This is the chassis floor of an indoor serving robot, 1,000 a year. Datum: midway between the drive wheels, y rearward. On top stand posts, M8, at (±82, −150), (±112, 140), (±70, 300); castor seats, M5, at (±74.6, −218.2), (±70.4, −178.4), (±130, −104.8), (±169.8, −100.6); spring posts, M5, at (±146, 62); side straps, M4, at (±218, ±116). Suspension brackets at x ±146 take M6 at y 103 and 145 and 6 m6 pins at y 86 and 128, which set the wheels' toe. Battery guide and plug: M4 at (±56, 150), (±56, 340), (±25, 120). Electronics: M3 at (±69, −20), (±69, 40), (±24, −195). Tyres, 170 × 46 at (±204, 0), drop out downward with 80 mm brakes and axles reaching x ±128. Castors sweep 69 mm round (±159, −189) and 72 round (±117, 229). Surrounding skirt: inside x ±243, y −277 to 372, front corners rounded to 105 mm, rear corners cut off slantwise from (±243, 199) to (±88, 372) with bends of radius 77 and 57. Brackets push up 240 N each, front castors 160 N.

Nearly everything here is a hole or an opening in one plane, so the plate is laser-cut from 4.76 mm 5052 aluminium, with no tool to pay for.

Only the four pin holes need more than the laser gives. They are reamed to 5.97 mm, so the m6 pins press in tight and hold each bracket's direction. Screw holes have normal clearance. The battery guide's holes are sized for clinch nuts and the motor driver's for clinch standoffs, since those are screwed from above.

The tyre openings are 178 mm long and run from x = 177 out through the plate's edge, 23 mm deep, 4 mm clear of the tyre in front, behind and on its inner side. A second opening, 86 mm wide, runs inward to x = 124, so brake and axle come out with the wheel. The castors swing in round cut-outs of 70.5 mm radius in front and 74 behind, open to the edge.

The main plate ends at x = ±200; only ears reach out under the side straps' feet. The front and rear edges stay 3 mm clear of the skirt's wall, and outer corners are rounded to 4 mm.

The part in CadQuery (millimetres):

```python
"""Bottom plate."""

from math import atan2, cos, degrees, tan
import cadquery as cq

HEAVY = 3.04
PLATE = 4.76
CLEAR = {3: 3.4, 4: 4.5, 5: 5.5, 6: 6.6, 8: 9}  # clearance holes, ISO 273 medium
CLINCH = {3: 4.2, 4: 5.4}  # holes for self-clinching nuts
STANDOFF = {3: 4.2, 4: 7.1}  # and for self-clinching standoffs
DOWEL_D = 6
DOWEL_GRIP = 0.03
HALF, FRONT, CORNER_R, SEAM_Y = 246, -280, 108, 152
BACK = 375  # the skirt's flat back
SKIRT_PLAN = [(HALF - 1.3, FRONT, CORNER_R), (HALF, -SEAM_Y, 0), (HALF, SEAM_Y, 0), (HALF - 0.5, 200, 80), (89, BACK, 60)]  # right half: x, y, radius
CORNER_ANGLE = 51
FLOOR_HALF = 200
BOTTOM_INSET = 6
POSTS = [(s * x, y) for x, y in ((82, -150), (112, 140), (70, 300)) for s in (-1, 1)]  # beside the castors and pivots that bear them
SIDE_STRAP_X = 238
SIDE_LEG_Y = 116
SIDE_LEG_W = 24
SIDE_LEG_SCREW = 20
SEAT_ROOM = 70.5
SEAT_SCREW = 87
SEAT_TAB = 77
CORNER_PAD_R = 104.3
BATTERY_L = 240
PAD_T = 6
PAD_SQUEEZE = 2
BATTERY_Y = BACK - PAD_T + PAD_SQUEEZE - BATTERY_L / 2
PLUG_L = 22
PLUG_HOLES = [(-25, 0), (25, 0)]
PLUG_Y = BATTERY_Y - BATTERY_L / 2 - PLUG_L / 2
STRAP_FEET_Y = (150, 340)
STRAP_SCREWS = [(x, y) for x in (-56, 56) for y in STRAP_FEET_Y]
DRIVER_Y = 10
DRIVER_HOLES = [(x, y) for x in (-69, 69) for y in (-30, 30)]
SONAR_BOX_Y, SONAR_BOX_HOLES = -195, [(-24, 0), (24, 0)]
WHEEL_D = 170
WHEEL_W = 46
WHEEL_X = 204
BRAKE_D = 80
ARM_X = 146
ARM_W = 31.75
PIVOT_Y = 166
REAR_CASTOR_X, REAR_CASTOR_Y, REAR_CASTOR_ROOM = 117, 229, 74
SPRING_Y = 62
WHEEL_WAY_X, WHEEL_WAY_W = ARM_X - ARM_W / 2 - 6, BRAKE_D + 6  # a wheel drops out through the bottom plate, with its axle and brake
BRACKET_SCREWS_Y = (-63, -21)
BRACKET_PINS_Y = (-80, -38)
SIDES = (-1, 1)


def symmetric(half):
    return half + [(-x, y, r) for x, y, r in reversed(half)]


def turns(corners):
    """Each corner with the ways in and out of it."""
    spots = [cq.Vector(x, y) for x, y, _ in corners]
    return [(p, (p - spots[k - 1]).normalized(), (spots[(k + 1) % len(spots)] - p).normalized(), corners[k][2]) for k, p in enumerate(spots)]


def inset(corners, by):
    moved = []
    for p, a, b, r in turns(corners):
        q = p + cq.Vector(-a.y - b.y, a.x + b.x) * (by / (1 + a.dot(b)))
        moved.append((q.x, q.y, r and max(r - (by if a.cross(b).z > 0 else -by), 0.5)))
    return moved


def outline(corners, by=0):
    """The closed line round the corners, drawn in by so much."""
    path = cq.Workplane("XY")
    for k, (p, a, b, r) in enumerate(turns(inset(corners, by))):
        half = a.getAngle(b) / 2
        start, end = p - a * (r * tan(half)), p + b * (r * tan(half))
        path = path.lineTo(start.x, start.y) if k else path.moveTo(start.x, start.y)
        if r:
            middle = p + (b - a).normalized() * (r * (1 / cos(half) - 1))
            path = path.threePointArc((middle.x, middle.y), (end.x, end.y))
    return path.close()


def shifted(spots, x, y):
    return [(a + x, b + y) for a, b in spots]


def place(point, heading):
    """A place on the plate whose x points that way."""
    return cq.Location((point[0], point[1], 0), (0, 0, 1), heading)


def spot(location, x, y):
    """Where a point of a place lies on the plate."""
    return (location * cq.Location((x, y, 0))).toTuple()[0][:2]


PLAN = symmetric(SKIRT_PLAN)
CORNER_X, CORNER_Y, _ = inset(PLAN, CORNER_R)[0]  # the centre of a front corner's curve
CORNER_HEADINGS = [s * CORNER_ANGLE - 90 for s in SIDES]
(X0, Y0, _), (X1, Y1, _) = SKIRT_PLAN[3:5]
FACET_HEADINGS = [degrees(atan2(X0 - X1, s * (Y1 - Y0))) for s in SIDES]
CASTORS = [spot(place((s * CORNER_X, CORNER_Y), h), CORNER_PAD_R - SEAT_TAB, 0) for s, h in zip(SIDES, CORNER_HEADINGS)] + [(s * REAR_CASTOR_X, REAR_CASTOR_Y) for s in SIDES]
SEATS = [place(castor, h + 45) for castor, h in zip(CASTORS, CORNER_HEADINGS)]
SEAT_FEET = [(-SEAT_SCREW, -20), (-SEAT_SCREW, 20), (-20, SEAT_SCREW), (20, SEAT_SCREW)]
SEAT_SCREWS = [spot(seat, x, y) for seat in SEATS for x, y in SEAT_FEET]
SPRING_POSTS = [(s * ARM_X, SPRING_Y) for s in SIDES]
BRACKET_SCREWS = [(s * ARM_X, PIVOT_Y + y) for s in SIDES for y in BRACKET_SCREWS_Y]
BRACKET_PINS = [(s * ARM_X, PIVOT_Y + y) for s in SIDES for y in BRACKET_PINS_Y]
SIDE_LEG_SCREWS = [(s * (SIDE_STRAP_X - SIDE_LEG_SCREW), t * SIDE_LEG_Y) for s in SIDES for t in SIDES]

blank = outline(PLAN, BOTTOM_INSET).extrude(-PLATE)
blank = blank.intersect(cq.Workplane("XY").rect(2 * FLOOR_HALF, 3 * BACK).extrude(-PLATE))

# an ear under each foot of the side straps
blank = blank.union(
    cq.Workplane("XY").pushPoints(SIDE_LEG_SCREWS).rect(2 * (SIDE_LEG_SCREW - 2 * HEAVY), SIDE_LEG_W + 2).extrude(-PLATE)
)
blank = blank.union(
    cq.Workplane("XY").rarray(2 * FLOOR_HALF, 2 * SIDE_LEG_Y, 2, 2).rect(SIDE_LEG_W, SIDE_LEG_W + 2).extrude(-PLATE)
)

# the castors swing in round cut-outs
for castor, heading, room in zip(CASTORS, CORNER_HEADINGS + FACET_HEADINGS, (SEAT_ROOM, SEAT_ROOM, REAR_CASTOR_ROOM, REAR_CASTOR_ROOM)):
    plane = cq.Plane(place(castor, heading))
    blank = blank.cut(cq.Workplane(plane).circle(room).extrude(-PLATE))
    blank = blank.cut(cq.Workplane(plane).center(room, 0).rect(2 * room, 130).extrude(-PLATE))

for length, width, radius in (
    (WHEEL_W + 8, WHEEL_D + 8, 6),
    (2 * (WHEEL_X - WHEEL_WAY_X), WHEEL_WAY_W, 10),
):
    for s in SIDES:
        blank = blank.cut(
            cq.Workplane("XY").center(s * WHEEL_X, 0).rect(length, width).extrude(-PLATE).edges("|Z").fillet(radius)
        )

rim = blank.faces(">Z").val().outerWire()
rim = rim.offset2D(-4)[0].offset2D(4)[0]  # rounds the outer corners

plate = (
    cq.Workplane("XY")
    .add(rim)
    .toPending()
    .extrude(-PLATE)
    .pushPoints(POSTS)
    .hole(CLEAR[8])
    .pushPoints(BRACKET_SCREWS)
    .hole(CLEAR[6])
    .pushPoints(BRACKET_PINS)
    .hole(DOWEL_D - DOWEL_GRIP)  # reamed
    .pushPoints(SPRING_POSTS + SEAT_SCREWS)
    .hole(CLEAR[5])
    .pushPoints(shifted(SONAR_BOX_HOLES, 0, SONAR_BOX_Y))
    .hole(CLEAR[3])
    .pushPoints(shifted(PLUG_HOLES, 0, PLUG_Y) + SIDE_LEG_SCREWS)
    .hole(CLEAR[4])
    .pushPoints(shifted(DRIVER_HOLES, 0, DRIVER_Y))
    .hole(STANDOFF[3])
    .pushPoints(STRAP_SCREWS)
    .hole(CLINCH[4])
)

result = plate
```
